M6 bolts cross the hollow uprights of a worn frame and would crush them when tightened. Design the spacer that goes round each bolt.

- The tube is 6061-T6 aluminium, 20 mm deep along the bolt, with 2 mm walls.
- The spacer goes in through a hole in the near wall, ends flush with that wall's outer face and stands on the inside of the far wall.
- A 12 mm washer covers the near hole and must still rest on the tube, so the hole may be 10 mm at most.
- The bolts are tightened to 9 N m and must keep their grip under a load that comes and goes.
- Indoor use, with sweat.
- Eight are needed a year.

The length follows from the tube: 20 mm less the far wall of 2 mm gives 18 mm. The bore is 6.6 mm, normal clearance for M6. An outside diameter of 9.9 mm fits a 10 mm hole, the largest allowed, which leaves the washer 1 mm of tube wall all round. The upright's designer is asked to make the hole in the near wall 10 mm.

The clamp load decides the outside diameter and the material. At 9 N m and a torque factor of 0.2 the bolt pulls 9 / (0.2 × 0.006) = 7,500 N. The ring's area is 42.8 mm², so it carries 175 MPa. In 6061-T6 aluminium, which yields at about 240 MPa, a free-standing ring would keep a margin of only 1.4. S355 steel keeps one of 2.

The far wall is 6061-T6, and the sleeve's end presses on it with the same 175 MPa. That is why the sleeve fills the largest hole allowed. At 9 mm outside, the ring would have only 29.4 mm² and press with 255 MPa, about the wall's yield point: the sleeve could sink into that wall and the bolt lose its grip.

Eight pieces are turned to 9.9 mm from 12 mm bar, drilled, parted off and tumbled, so that no burr holds the ends off their seats. Zinc plating keeps sweat from rusting the steel inside the aluminium tube.

CAD program (build123d, mm):

```python
"""Large sleeve."""

from build123d import *

UPRIGHT = 20
UPRIGHT_WALL = 2
CRUSH_D = {4: 7, 5: 8, 6: 9.9}  # for M6 as wide as a 10 mm hole lets in, to spare the far wall
CLEAR = {4: 4.5, 5: 5.5, 6: 6.6}
Z = Vector(0, 0, 1)
ON_BASE = (Align.CENTER, Align.CENTER, Align.MIN)


def aim(at, z_dir, x_dir=None):
    """A place whose Z points along z_dir."""
    return Plane(origin=at, z_dir=z_dir, x_dir=x_dir).location


def boss(starts, along, d, length, mode=Mode.ADD):
    with Locations(*[aim(at, along) for at in starts]):
        Cylinder(d / 2, length, align=ON_BASE, mode=mode)


def rod(d, z0, z1, mode=Mode.ADD):
    boss([(0, 0, z0)], Z, d, z1 - z0, mode)


CRUSH_L = UPRIGHT - UPRIGHT_WALL
bolt = 6
length = CRUSH_L

with BuildPart() as p:
    rod(CRUSH_D[bolt], 0, length)
    rod(CLEAR[bolt], 0, length, Mode.SUBTRACT)

result = p.part
```
